Soft middle of a covered link in a folding bike lock, where the link rests against the frame.

- Datum: the link's middle, x along it.
- Steel inside: 5.5 mm thick, 22 mm wide at the waist.
- Hard PP cover round it: 8 mm thick, 26 mm wide between x = ±37, 28 mm beyond ±42, with rims of 2.5 mm radius.
- The cover leaves the middle open to x = ±55, except for a 1 mm rail on each steel edge, as high as the steel, and a point on each flat from either end. The points have 17° flanks and a tip of 6 mm radius, 24 mm from the middle.
- The next link's pad passes at a pitch of 8.6 mm.
- Sun, rain, salt, and rubbing on paint.
- 500,000 a year.

The pad has to meet the frame before the hard cover does, and to stay on without glue. TPE moulded as a second shot over the PP does both: it bonds along the seam and closes round the steel and the rails.

It follows the cover's outline but stands 0.15 mm proud all round. That makes it 8.3 mm thick, so 0.3 mm remains between folded links at the 8.6 mm pitch. Much more would make the pads rub whenever the lock is folded.

On the steel's flats the pad is 1.4 mm thick, and over the rails 1.15 mm, near enough to even for the shot to fill. The rims keep the cover's rounding, enlarged by the same 0.15 mm. Its ends fit round the hard points, whose flanks have 1° of draft.

The model, in CadQuery:

```python
"""Pad."""

from math import radians, tan
import cadquery as cq

DRAFT = 1
BAR_T = 5.5
LINK = 145
JACKET_T, JACKET_EDGE, PAD_PROUD = 8, 2.5, 0.15
RAMP_FROM = 37
RAMP_TO = 42
SEAM = 55
END_R, WAIST_R = 14, 13  # half widths of a jacket
SEAM_ANGLE, SEAM_R, SEAM_STEP = 17, 6, 0.1  # the hard point on each flat, and the step at the pad's end
EDGE_WALL, RAIL_H = 2, 1  # plastic on the steel's edge, and the hard rail in it


def bar_outline(inset):
    """A bar along x, with a waist and round ends."""
    end, waist = END_R - inset, WAIST_R - inset
    return (
        cq.Workplane("XY")
        .moveTo(-LINK / 2, -end)
        .lineTo(-RAMP_TO, -end)
        .lineTo(-RAMP_FROM, -waist)
        .lineTo(RAMP_FROM, -waist)
        .lineTo(RAMP_TO, -end)
        .lineTo(LINK / 2, -end)
        .threePointArc((LINK / 2 + end, 0), (LINK / 2, end))
        .lineTo(RAMP_TO, end)
        .lineTo(RAMP_FROM, waist)
        .lineTo(-RAMP_FROM, waist)
        .lineTo(-RAMP_TO, end)
        .lineTo(-LINK / 2, end)
        .threePointArc((-LINK / 2 - end, 0), (-LINK / 2, -end))
        .close()
    )


def sheath(proud=0):
    """All the plastic round a bar, hard or soft."""
    return (
        bar_outline(-proud)
        .extrude(JACKET_T / 2 + proud, both=True)
        .faces("|Z")
        .edges()
        .fillet(JACKET_EDGE + proud)
        .cut(bar_outline(EDGE_WALL).extrude(BAR_T / 2, both=True))
    )


def pad_zone():
    """Where the sheath is soft: the waist, less a hard point on each flat and a hard rail along each edge."""
    slope, half = tan(radians(SEAM_ANGLE)), END_R - SEAM_STEP
    tip = (SEAM - half / slope, 0)
    point = (
        cq.Sketch()
        .polygon([tip, (SEAM + 1 / slope, -half - 1), (SEAM + 1 / slope, half + 1), tip])
        .vertices("<X")
        .fillet(SEAM_R)
        .reset()
    )
    points = (
        cq.Workplane("XY")
        .placeSketch(point)
        .extrude(JACKET_T, both=True, taper=DRAFT)
        .mirror("YZ", union=True)
    )
    return (
        cq.Workplane("XY")
        .box(2 * SEAM, 3 * END_R, 2 * JACKET_T)
        .cut(points)
        .cut(bar_outline(EDGE_WALL - RAIL_H).extrude(BAR_T / 2, both=True))
    )


result = sheath(proud=PAD_PROUD).intersect(pad_zone())
```
